- Closes the service opening in the steel column of a robot's pedestal. A fitter reaches plugs and a cable gland through it.
- Heights are from the floor, angles from the middle of the opening.
- Column: 170 mm outside diameter, upright.
- Opening: 80 wide, 110 high, from 140 to 250.
- The column has four M4 threads, at 34.5° to either side, at heights 145 and 245.
- A fuse cap below reaches up to 108. Above, a cover that turns with the robot's waist begins at 268 and passes 3 mm outside the column. Stay between them.
- No load beyond knocks and a leaning knee. Dry, dusty container.
- Ten a year.

The cover has to lie on a round column, so I cut it flat from 1.5 mm DC01 sheet and roll it to the column's 85 mm radius. A flat door would need a frame welded round the opening. The curve also stiffens the thin sheet against a knee.

It spans 80° and runs from 128 to 262 mm above the floor. That overlaps the opening by 12 mm above and below and by about 18 mm at each side, and it keeps clear of the fuse cap by 20 mm and of the turning cover by 6 mm. The four 4.5 mm holes match the column's M4 threads and leave 6 mm to the side edges. They are cut with the outline, so the part needs no drilling. Powder coating protects it.

The part in CadQuery (millimetres):

```python
"""Hatch over the column's service opening. z is the height above the floor; the middle of the opening lies toward +y, at 90 degrees."""

import cadquery as cq

CLEAR = {2: 2.4, 2.5: 2.9, 3: 3.4, 4: 4.5, 5: 5.5, 6: 6.6}
COLUMN_D = 170
HATCH = (80, 128, 262, 1.5)
HATCH_SCREWS = (34.5, 145, 245)
COVER_M = 4


def hatch_screws(r, d, depth):
    way, *heights = HATCH_SCREWS
    pair = (
        cq.Workplane("YZ")
        .workplane(offset=r)
        .pushPoints([(0, z) for z in heights])
        .circle(d / 2)
        .extrude(-depth)
    )
    return [pair.rotate((0, 0, 0), (0, 0, 1), 90 + a) for a in (way, -way)]


wide, z0, z1, thick = HATCH
hatch = (
    cq.Workplane("XZ")
    .moveTo(COLUMN_D / 2, z0)
    .lineTo(COLUMN_D / 2 + thick, z0)
    .lineTo(COLUMN_D / 2 + thick, z1)
    .lineTo(COLUMN_D / 2, z1)
    .close()
    .revolve(wide, (0, 0, 0), (0, 1, 0))
    .rotate((0, 0, 0), (0, 0, 1), 90 - wide / 2)
)
for screws in hatch_screws(COLUMN_D / 2 + thick, CLEAR[COVER_M], thick + 0.5):
    hatch = hatch.cut(screws)

result = hatch
```
